- A white curved cover has two long slots and four round holes as decoration. This part fills them in black from behind and keeps fingers out.
- Datum: the cover's arc centre, with angles along the arc; "across" is from the cover's middle line.
- Cover: outer radius 311 mm, inner radius 308.5 mm.
- Slots: 4 mm wide, 23 mm to each side, from 12.6 to 44.5 degrees.
- Holes: 11 mm at 32.9 degrees in the middle; 9.5 mm at 29.9 degrees, in the middle and 13 mm to each side.
- Screw posts inside the cover begin 25.5 mm from the middle line, at 23 and 40.5 degrees.
- No load but a fingertip; 100 a year.

Six separate fillers would be fiddly to glue in line, so I join them on one backing. It is 1.2 mm thick and follows the cover's inner face: a strip behind each slot and a bridge between them behind the holes. One gluing places everything.

Each strip reaches 4 mm inward past its slot for adhesive. Outward it stops at 25.2 mm, because the screw posts begin at 25.5.

The raised bars are 3.6 mm wide in the 4 mm slots and end 0.6 mm below the cover's face. The round studs are 0.8 mm smaller than their holes and end 1 mm below. Being sunk, they look like openings, and a small error in height doesn't show.

The piece is printed in black nylon powder. Painting it would leave a masked edge between black and white, while a coloured insert gives a clean one. Thin and curved as it is, it flexes enough to settle against the cover.

The model, in CadQuery:

```python
"""Upper vent insert."""

import math
import cadquery as cq

LINK_R = 281
BARREL_R = 30
OUTER_R = LINK_R + BARREL_R
WALL = 2.5
UPPER_VENT_X = 23
UPPER_VENT_W = 4
UPPER_VENT_SPAN = (12.6, 44.5)
DOTS = ((32.9, 0, 11), (29.9, 0, 9.5), (29.9, 13, 9.5), (29.9, -13, 9.5))  # angle, across, diameter


def pol(r, angle):
    return r * math.cos(math.radians(angle)), r * math.sin(math.radians(angle))


def band(r0, r1, a0, a1, z0, z1):
    """The part of a ring between two radii and two angles, from z0 to z1."""
    middle = (a0 + a1) / 2
    return (
        cq.Workplane("XY", origin=(0, 0, z0))
        .moveTo(*pol(r0, a0))
        .threePointArc(pol(r0, middle), pol(r0, a1))
        .lineTo(*pol(r1, a1))
        .threePointArc(pol(r1, middle), pol(r1, a0))
        .close()
        .extrude(z1 - z0)
    )


def dot(angle, across, d, r0, r1):
    """A round boss along the radius at an angle, from r0 to r1."""
    plane = cq.Plane(origin=(*pol(r0, angle), across), xDir=(0, 0, 1), normal=(*pol(1, angle), 0))
    return cq.Workplane(plane).circle(d / 2).extrude(r1 - r0)


(start, end), under = UPPER_VENT_SPAN, OUTER_R - WALL
vent = band(under - 1.2, under, DOTS[1][0] - 2, DOTS[0][0] + 2, -UPPER_VENT_X, UPPER_VENT_X)
for side in (1, -1):
    vent = vent.union(
        band(under - 1.2, under, start - 0.1, end + 0.6, side * (UPPER_VENT_X - 6), side * (UPPER_VENT_X + UPPER_VENT_W / 2 + 0.2))
    ).union(
        band(under - 1, OUTER_R - 0.6, start + 0.15, end - 0.15, side * (UPPER_VENT_X - UPPER_VENT_W / 2 + 0.2), side * (UPPER_VENT_X + UPPER_VENT_W / 2 - 0.2))
    )
for angle, across, d in DOTS:
    vent = vent.union(dot(angle, across, d - 0.8, under - 1, OUTER_R - 1))

result = vent
```
